- One of two blades on a drone rotor that turns anticlockwise seen from above.
- Datum: the blade's own pivot, 33 mm from the rotor's shaft and parallel to it.
- The pivot is a fixed 8 mm dowel. Friction washers, 20 mm across, leave 7.2 mm of height for the root.
- It swings 112° to either side by hand, for storage.
- The next rotor's shaft is 885 mm away, with blades as long as these.
- The pair must lift 110 N in hover near 3,600 rpm and 190 N at 4,700 rpm, on little power: in hover the pair may take 4.5 N m.
- Dust, spray and sun; knocks from crops and handling.
- 12,000 a year, matched in pairs by weight.

Long blades hover on less power. This one reaches 325 mm from its pivot, 358 mm from the shaft, and leaves 169 mm to the next rotor. The chord peaks at 57 mm near the root and tapers to 23 mm, while the angle falls from 22° to 10°. With 5.5% camber I estimate the wanted thrust; it needs a test.

A twisted shape at 12,000 a year means injection moulding. PA6-GF30 is tough and cheap. The trailing edge is 1.1 mm thick, so that it fills.

At 4,700 rpm a blade of about 51 g, centred 0.17 m from the shaft, pulls with 0.051 x 0.17 x 492² = 2.1 kN. Beside the 8.2 mm bore about 93 mm² carry that, 23 MPa on average. The root is 7.2 mm thick and cored from both faces to even out its walls, with a ring left round the bore and a rib along the middle. Bending and fatigue at the root remain for a spin test.

CAD program (CadQuery, mm):

```python
"""CCW blade."""

import math
import cadquery as cq

SIDES = (1, -1)
DRAFT = 1
ROOT_HALF = 11
ROOT_T = 7.2
ROOT_LENGTH = 24
BLADE_PIN = 8
BLADE_ROWS = [  # from the pivot: station, leading edge, trailing edge, angle, thickness, rise
    (ROOT_LENGTH - 2, 10.7, -10.7, 0, 6.4, 0), (50, 11, -24, 13, 5.4, 3), (85, 12, -41, 22, 4.7, 6), (165, 12, -31, 16, 4.2, 5), (245, 12, -21, 13, 3.2, 4), (325, 12, -11, 10, 2, 5)]
BLADE_LAND, BLADE_CAMBER = 1.1, 0.055  # camber and angles give 110 N at 3580 rpm and 190 N at 4700


def tan(degrees):
    return math.tan(math.radians(degrees))


def chord_point(row, hand, share, side=0):
    """A point of a blade section: share of the chord behind the leading edge, on the camber line or the upper (1) or lower (-1) face."""
    station, lead, trail, angle, thick, rise = row
    y = lead + (trail - lead) * share
    camber = 4 * BLADE_CAMBER * (lead - trail) * share * (1 - share) if angle else 0
    swell = math.sin(math.pi * share ** (0.65 if angle else 1)) if 0 < share < 1 else 0
    return cq.Vector(station, hand * y, rise + y * tan(angle) + camber + side * (BLADE_LAND + (thick - BLADE_LAND) * swell) / 2)


hand = 1

sections = []
for row in BLADE_ROWS:
    shares = (0, 0.12, 0.35, 0.65, 1)
    upper, lower = (cq.Edge.makeSpline([chord_point(row, hand, t, side) for t in shares], parameters=list(shares)) for side in SIDES)
    sections.append(cq.Wire.assembleEdges([
        upper,
        cq.Edge.makeLine(upper.endPoint(), lower.endPoint()),
        lower,
        cq.Edge.makeLine(lower.startPoint(), upper.startPoint()),
    ]))

lean = ROOT_T / 2 * tan(DRAFT)
root_end = (
    cq.Workplane("XZ")
    .polyline([(0, -ROOT_T / 2), (ROOT_HALF + 0.5 - lean, -ROOT_T / 2), (ROOT_HALF + 0.5, 0), (ROOT_HALF + 0.5 - lean, ROOT_T / 2), (0, ROOT_T / 2)])
    .close()
    .revolve(360, (0, 0, 0), (0, 1, 0))
)
root = (
    cq.Workplane("XY")
    .moveTo(ROOT_LENGTH / 2, 0)
    .rect(ROOT_LENGTH, 2 * ROOT_HALF)
    .extrude(ROOT_T / 2, taper=DRAFT)
    .mirror("XY", union=True)
)

# the root is cored from both faces
core = (
    cq.Workplane("XY", origin=(0, 0, 2))
    .circle(ROOT_HALF - 2.5)
    .extrude(2)
    .union(
        cq.Workplane("XY", origin=(0, 0, 2))
        .box(ROOT_LENGTH - 1.5, 2 * ROOT_HALF - 5, 2, centered=(False, True, False))
    )
    .cut(cq.Workplane("XY").circle((BLADE_PIN + 5) / 2).extrude(5))
    .cut(cq.Workplane("XY").box(ROOT_LENGTH, 2.4, 5, centered=(False, True, False)))
)
pin_hole = cq.Workplane("XY", origin=(0, 0, -ROOT_T)).circle((BLADE_PIN + 0.2) / 2).extrude(2 * ROOT_T)

wing = (
    cq.Workplane(obj=cq.Solid.makeLoft(sections, True))
    .union(root_end)
    .union(root)
    .cut(core)
    .cut(core.mirror("XY"))
    .cut(pin_hole)
)

result = wing
```
